An ultrasonic sensor looks out through the front of a robot's skirt. Design the piece that frames it and holds it there.

Interfaces, from the middle of the opening on the skirt's outer face:
- The opening is a routed slot with round ends, 49 × 21 mm, through a 3 mm ABS wall.
- The skirt leans back by 6° there, and the slot is cut level. The skirt is also curved: 26 mm to each side, its face lies about 0.7 mm further back than in the middle.
- The sensor has two round transducers, 15.9 mm in diameter, 11 mm to each side. Their faces stand about 1 mm proud of the skirt.
- Its circuit board begins 11 mm behind the skirt's face. The sensor goes in from behind and is glued.

Visitors see the part from close by, so the routed edge must be hidden and no fixing visible. It should stand out no more than 3 mm, so that bags do not catch on it. We need 1,000 a year.

A small visible piece with two thin sleeves is a natural moulding, in dark ABS.

The flange is a 52 × 24 mm slot shape, 1.5 mm thick in the middle and 2.2 mm at its ends. It covers the routed edge by 1.4 to 1.5 mm all round and is bonded to the skirt, so no screw shows. Its sides slope by 5° and the front edge has a 0.5 mm chamfer, so bags slide off.

The flange's back is shaped to the skirt's curve. With the 0.18 mm tape that bonds it, a flat back would stand about 0.9 mm off the skirt at both ends: the tape wouldn't hold there, and the routed edge could be seen from the side. An arc of 465 mm radius stays within 0.06 mm of the skirt's curve, so the tape holds all round. The front stays flat, and the flange stands out 2.4 mm at most, at its ends.

Two sleeves, 19.4 mm across, reach 8 mm back through the opening. They end 3 mm short of the sensor's board and clear the slot by 0.8 mm above and below at the skirt's face. They lean with the skirt while the slot runs level, which leaves 0.6 mm below them at the wall's inner side. Their bores are 16 mm at the face and widen by 0.6° to the rear, so the transducers enter easily and centre at the front. The sleeves' outsides taper by 1°.

The mould parts at the back of the flange, along its curve, where its line is hidden.

The model, in CadQuery:

```python
"""Sonar bezel. Its flange lies on the skirt; two sleeves take the transducers."""

import cadquery as cq

SIDES = (1, -1)
CORE_DRAFT = -0.6


def pairs(*points):
    """Each point and its twin across x = 0."""
    return [(side * x, *rest) for x, *rest in points for side in SIDES]


SONAR = (52, 24)
SONAR_EYES = pairs((11, 0))
SONAR_EYE = 16
SKIRT_R = 465  # an arc that fits the skirt's front across the flange: it falls back 0.73 at the ends

flange = (
    cq.Workplane("XY")
    .workplane(offset=-0.8)  # deep enough for the curve at the ends
    .slot2D(*SONAR)
    .extrude(2.3, taper=5)
    .faces(">Z")
    .edges()
    .chamfer(0.5)
)
skirt = cq.Workplane("XZ", origin=(0, 0, -SKIRT_R)).circle(SKIRT_R).extrude(20, both=True)
sleeves = (
    cq.Workplane("XY")
    .workplane(offset=0.5)  # the sleeves are rooted in the flange
    .pushPoints(SONAR_EYES)
    .circle(SONAR_EYE / 2 + 1.7)
    .extrude(-8.5, taper=1)
)
eyes = (
    cq.Workplane("XY")
    .workplane(offset=2)
    .pushPoints(SONAR_EYES)
    .circle(SONAR_EYE / 2)
    .extrude(-11, taper=CORE_DRAFT)
)

bezel = flange.cut(skirt)  # the back follows the skirt
bezel = bezel.union(sleeves).cut(eyes)

result = bezel
```
